Design the part that holds the upper ends of twelve battery sticks in a buoy and carries their circuit board. Twenty a year, in a dry tube.

Heights are from the sticks' upper ends, angles from a conduit on the tube's wall. The sticks are 34 mm in diameter: three at radius 19.8 mm (0, 120, 240 degrees) and nine at 52.2 mm (from 20 degrees, every 40). Each has a 7 mm nub, 1.5 mm high, from which a lead with a small plug rises.

Three 10 mm rods pass at radius 27 mm (60, 180, 300 degrees). A flat lid lies 23 mm up. The board is 2 mm thick and 138 mm in diameter, cut out where you need supports. It takes 2.9 mm tapping screws at radius 37 mm (40, 160, 280 degrees) and needs 16 mm above it.

The tube's mouth is 140.5 mm. The conduit is 8 mm square, with its inner face at radius 62.9 mm.

In a snatch each stick pushes up with 80 N.

The thrust has to pass the board and reach the lid. So the sticks bear on a 2.5 mm floor, and posts carry their push up through the board's cut-outs. With pins below and posts above, this would be slow to mill. Sintered PA12 gives it in one piece and also insulates.

The posts rise 20.5 mm from the floor and meet the lid. Nine stand at the rim and three round the rods. Together they offer about 1270 mm², so 12 × 80 N makes 0.8 MPa.

Below the floor, pins reach 21.5 mm down between the sticks. The 14 mm rim pins leave only about 0.3 mm to each stick beside them.

The board rests 2 mm above the floor on ledges and bosses, which leaves 16.5 mm above it. Three bosses have 2.3 mm pilot holes for its screws.

A 10.5 mm hole over each stick passes nub, lead and plug. The outline is 139 mm, with a keyway for the conduit.

The part in CadQuery (millimetres):

```python
"""Head tray. The sticks bear on its floor from below, and its posts on the lid. The diode board lies between the posts, on bosses and ledges.
z = 0 is the floor's upper face, 2.5 above the sticks' upper ends."""

import math
import cadquery as cq

TUBE_ID = 142
PACK_D = 139
INNER_R = 19.8
OUTER_R = 52.2
PACK_ROD_R = 27
TRAY_FLOOR, TRAY_H, TRAY_HOLE, TRAY_BOSS, TRAY_EDGE = 2.5, 24, 10.5, 13.6, 0.8
RIM_PIN_R, RIM_PIN_D, WEB_PINS = 65.5, 14, ((39.7, 0, 5), (37, 40, 8.2), (37, 80, 8.2))
BOARD_LIFT = 2
HEAD_ROOM = 16.5
LEDGE = 2.5
TRAY_SCREW_PILOT = 2.3
TRAY_SCREW_DEEP = 10
DIODE_BOARD_T = 2
CONDUIT_W = 8
KEY_PLAY = 0.7
KEY_ROUND = 2
HEAD_POST_L = BOARD_LIFT + DIODE_BOARD_T + HEAD_ROOM
CONDUIT_R = math.sqrt((TUBE_ID / 2) ** 2 - (CONDUIT_W / 2) ** 2) - CONDUIT_W / 2


def polar(r, turn):
    return r * math.cos(math.radians(turn)), r * math.sin(math.radians(turn))


def circle_of(r, count, start=0):
    return [polar(r, start + 360 * k / count) for k in range(count)]


INNER_TURNS, OUTER_TURNS = range(0, 360, 120), range(20, 360, 40)
CELLS = [polar(INNER_R, turn) for turn in INNER_TURNS] + [polar(OUTER_R, turn) for turn in OUTER_TURNS]
PACK_RODS = circle_of(PACK_ROD_R, 3, 60)
RIM_PINS = circle_of(RIM_PIN_R, 9)
TRAY_SCREWS = circle_of(WEB_PINS[1][0], 3, WEB_PINS[1][1])


def pack_disc(d, height):
    """A disc with its keyway on +x for the conduit."""
    keyway = (
        cq.Workplane("XY")
        .center(CONDUIT_R + CONDUIT_W / 2, 0)
        .rect(2 * (CONDUIT_W + KEY_PLAY), CONDUIT_W + 2 * KEY_PLAY)
        .extrude(height)
        .edges("|Z")
        .fillet(KEY_ROUND)
    )
    return cq.Workplane("XY").circle(d / 2).extrude(height).cut(keyway)


def tray():
    """A floor beyond the ends of the sticks, with pins between them."""
    pins = cq.Workplane("XY").pushPoints(RIM_PINS).circle(RIM_PIN_D / 2)
    for r, turn, d in WEB_PINS:
        pins = pins.pushPoints(circle_of(r, 3, turn)).circle(d / 2)
    pins = (
        pins.pushPoints(PACK_RODS)
        .circle(TRAY_BOSS / 2)
        .extrude(-TRAY_H)
        .faces("<Z")
        .edges()
        .chamfer(TRAY_EDGE)
        .intersect(pack_disc(PACK_D, -TRAY_H))
    )
    return pack_disc(PACK_D, -TRAY_FLOOR).union(pins)


ledges = cq.Workplane("XY").pushPoints(RIM_PINS).circle(RIM_PIN_D / 2 + LEDGE)
for r, turn, d in WEB_PINS[1:]:
    ledges = ledges.pushPoints(circle_of(r, 3, turn)).circle(d / 2)
ledges = ledges.extrude(BOARD_LIFT).intersect(pack_disc(PACK_D, BOARD_LIFT))

posts = (
    cq.Workplane("XY")
    .pushPoints(RIM_PINS)
    .circle(RIM_PIN_D / 2)
    .pushPoints(PACK_RODS)
    .circle(TRAY_BOSS / 2)
    .extrude(HEAD_POST_L)
    .intersect(pack_disc(PACK_D, HEAD_POST_L))
)

holes = cq.Workplane("XY").pushPoints(PACK_RODS + CELLS).circle(TRAY_HOLE / 2).extrude(TRAY_H + 1, both=True)
pilots = (
    cq.Workplane("XY", origin=(0, 0, BOARD_LIFT))
    .pushPoints(TRAY_SCREWS)
    .circle(TRAY_SCREW_PILOT / 2)
    .extrude(-TRAY_SCREW_DEEP)
)

result = tray().union(ledges).union(posts).cut(holes).cut(pilots)
```
